The cap closes the propeller end of a flooded motor's rotor and passes 1.7 N m between a magnet-carrying steel can and the shaft. Heights are from the motor's mounting face. The can, bore 46.5 and outside 50, ends at 51.3 and has a groove in its bore, 0.3 deep, from 47.9 to 48.8. Fourteen evenly spaced magnets, 7.5 wide and 2 thick, back on a 46.3 circle, end at 48.8. A resin lining, bore 41.4, is cast up to 50 round a mandrel that the cap must seal, and should also lock can and cap together. The shaft is 7.99 across, has a clip whose face at 57.9 stops the cap, and notches 3.5 from the axis at 64.5, at 0° and 180°. The fixed stator inside is 40.6 across and reaches 55.5, its tube 56.5. The propeller sits at 68.5. Water and silt must be able to leave at this end, at up to 8,400 rpm; 3,000 a year in sea water.

I turn the cap from 6061-T6 bar, with spigot and shaft bore in one chucking so the can runs true, and anodise it with the shaft bore masked, as a coat there would tighten the press fit.

The spigot is 46.36 mm across, which leaves 0.07 mm a side for coats and glue. From it fourteen teeth reach 10 mm along the can. The notches between them are 7.6 mm wide, so they space the magnets; at peak torque each tooth sees less than 6 N. A groove 0.9 mm wide and 0.3 mm deep lets the lining resin lock the can on. The inner bore continues the lining's 41.4 mm and seals its mandrel.

The floor stops on the clip at 57.9 mm, 1.4 mm clear of the tube. An 18 mm hub gives about 9.5 mm of grip on the shaft between the lead-ins: the 7.97 mm bore is a press fit, put together wet with retaining compound that keeps sea water off the bare metal, and two M4 set screws enter the notches.

Four 1.5 mm vents slant at 45° out through the chamfer, so rotation throws water and silt out.

CAD program (FreeCAD, mm):

```python
"""End cap."""

import FreeCAD as App
import Part
from FreeCAD import Vector
import math

BODY_D = 50
BODY_LENGTH = 61  # with the cap's chamfer
EDGE = 0.2  # broken edges
LEAD_IN = 0.3
BASE_T = 10.8
M4 = 4
SINK_D = 4.9  # at the mouth of every M4 hole
TUBE_TOP = 56.5
LINING_BORE = 41.4
LINING_TOP = 50
RUNNING_GAP = 0.5
CAN_Z, CAN_L = BASE_T + RUNNING_GAP, 40
CAN_TOP = CAN_Z + CAN_L
CAN_BORE = 46.5
POLES = 14
SPIGOT_BED = 0.07  # the coats of can and cap and a glue line of 0.03
SPIGOT_D = CAN_BORE - 2 * SPIGOT_BED
SPIGOT_L, SPIGOT_BORE = 2.5, 43.5
MAGNET_TOP = CAN_TOP - SPIGOT_L
CROWN_H, NOTCH_W, NOTCH_LEAD_IN = 10, 7.6, 0.6  # teeth on the spigot guide the can, space the magnets and take their torque
KEY_W, KEY_DEPTH = 0.9, 0.3  # facing grooves in the can and the teeth; the lining fills them and locks the can on
KEY_Z = MAGNET_TOP - KEY_W
CAP_CHAMFER, CAP_FILLET = 2, 0.4
HUB_D, HUB_TOP, HUB_SCREW_Z = 18, 68, 64.5
HUB_BORE = 7.97  # 0.02 tight on the shaft
VENTS, VENT_D, VENT_SLANT, VENT_L = 4, 1.5, 45, 6
VENT_R, VENT_Z = (BODY_D - CAP_CHAMFER) / 2, BODY_LENGTH - CAP_CHAMFER / 2
SHIM_T = 0.5
CLIP_T = 0.9
CLIP_Z = TUBE_TOP + SHIM_T
CAP_FLOOR = CLIP_Z + CLIP_T

X, Z = Vector(1, 0, 0), Vector(0, 0, 1)


def polar_copies(shape, count, start=0):
    """Copies of a shape, evenly spaced around the z axis."""
    return [shape.rotated(Vector(0, 0, 0), Z, start + k * 360 / count) for k in range(count)]


def section_line(*points):
    """The edges of a line through these (radius, z)."""
    return Part.makePolygon([Vector(r, 0, z) for r, z in points]).Edges


def section_arc(*points):
    """An arc through three (radius, z)."""
    return Part.Arc(*[Vector(r, 0, z) for r, z in points]).toShape()


def cross_thread(outside):
    """A countersunk M4 hole along x, from the axis out past a hub of this diameter."""
    sink_x = (outside - SINK_D + M4) / 2
    hole = Part.makeCylinder(M4 / 2, sink_x, Vector(0, 0, 0), X)
    sink = Part.makeCone(M4 / 2, SINK_D - M4 / 2, SINK_D - M4, Vector(sink_x, 0, 0), X)
    return hole.fuse(sink)


def make_vents():
    """The vents, from the cap's chamfer down and inwards."""
    slant = Vector(-1, 0, -math.tan(math.radians(VENT_SLANT)))
    vent = Part.makeCylinder(VENT_D / 2, VENT_L, Vector(VENT_R, 0, VENT_Z), slant)
    return polar_copies(vent, VENTS, 0.5 * 360 / VENTS)


def make_end_cap():
    """Carries the can on its spigot and passes its torque to the shaft. Its bore runs on from the lining's and seals the casting mandrel."""
    r, crown = BODY_D / 2, MAGNET_TOP - CROWN_H
    lining_r, spigot_r, hub_r, bore_r = LINING_BORE / 2, SPIGOT_D / 2, HUB_D / 2, HUB_BORE / 2
    mid = CAP_FILLET * (1 - math.sqrt(0.5))  # from a fillet's corner to its middle, along each side

    outside = section_line(
        (lining_r, CAP_FLOOR - CAP_FILLET), (lining_r, LINING_TOP + LEAD_IN), (lining_r + LEAD_IN, LINING_TOP),
        (SPIGOT_BORE / 2, LINING_TOP), (SPIGOT_BORE / 2, crown), (spigot_r - LEAD_IN, crown), (spigot_r, crown + LEAD_IN),
        (spigot_r, KEY_Z), (spigot_r - KEY_DEPTH, KEY_Z), (spigot_r - KEY_DEPTH, MAGNET_TOP), (spigot_r, MAGNET_TOP),
        (spigot_r, CAN_TOP), (r - EDGE, CAN_TOP), (r, CAN_TOP + EDGE),
        (r, BODY_LENGTH - CAP_CHAMFER), (r - CAP_CHAMFER, BODY_LENGTH), (hub_r + CAP_FILLET, BODY_LENGTH))
    hub_fillet = section_arc(
        (hub_r + CAP_FILLET, BODY_LENGTH), (hub_r + mid, BODY_LENGTH + mid), (hub_r, BODY_LENGTH + CAP_FILLET))
    hub = section_line(
        (hub_r, BODY_LENGTH + CAP_FILLET), (hub_r, HUB_TOP - LEAD_IN), (hub_r - LEAD_IN, HUB_TOP), (bore_r, HUB_TOP),
        (bore_r, CAP_FLOOR + LEAD_IN), (bore_r + LEAD_IN, CAP_FLOOR), (lining_r - CAP_FILLET, CAP_FLOOR))
    floor_fillet = section_arc(
        (lining_r - CAP_FILLET, CAP_FLOOR), (lining_r - mid, CAP_FLOOR - mid), (lining_r, CAP_FLOOR - CAP_FILLET))
    section = Part.Face(Part.Wire(outside + [hub_fillet] + hub + [floor_fillet]))
    cap = section.revolve(Vector(0, 0, 0), Z, 360)

    # Notches in the spigot space the magnets
    half_w = NOTCH_W / 2
    outline = [(-half_w - NOTCH_LEAD_IN, crown), (half_w + NOTCH_LEAD_IN, crown), (half_w, crown + NOTCH_LEAD_IN),
               (half_w, MAGNET_TOP), (-half_w, MAGNET_TOP), (-half_w, crown + NOTCH_LEAD_IN)]
    points = [Vector(lining_r, y, z) for y, z in outline]
    notch = Part.Face(Part.makePolygon(points + points[:1])).extrude(Vector(r - lining_r, 0, 0))
    cap = cap.cut(polar_copies(notch, POLES))

    cap = cap.cut(make_vents())
    screw_hole = cross_thread(HUB_D).translated(Vector(0, 0, HUB_SCREW_Z))
    for hole in polar_copies(screw_hole, 2):
        cap = cap.cut(hole)
    return cap.removeSplitter()


result = make_end_cap()
Part.show(result)
```
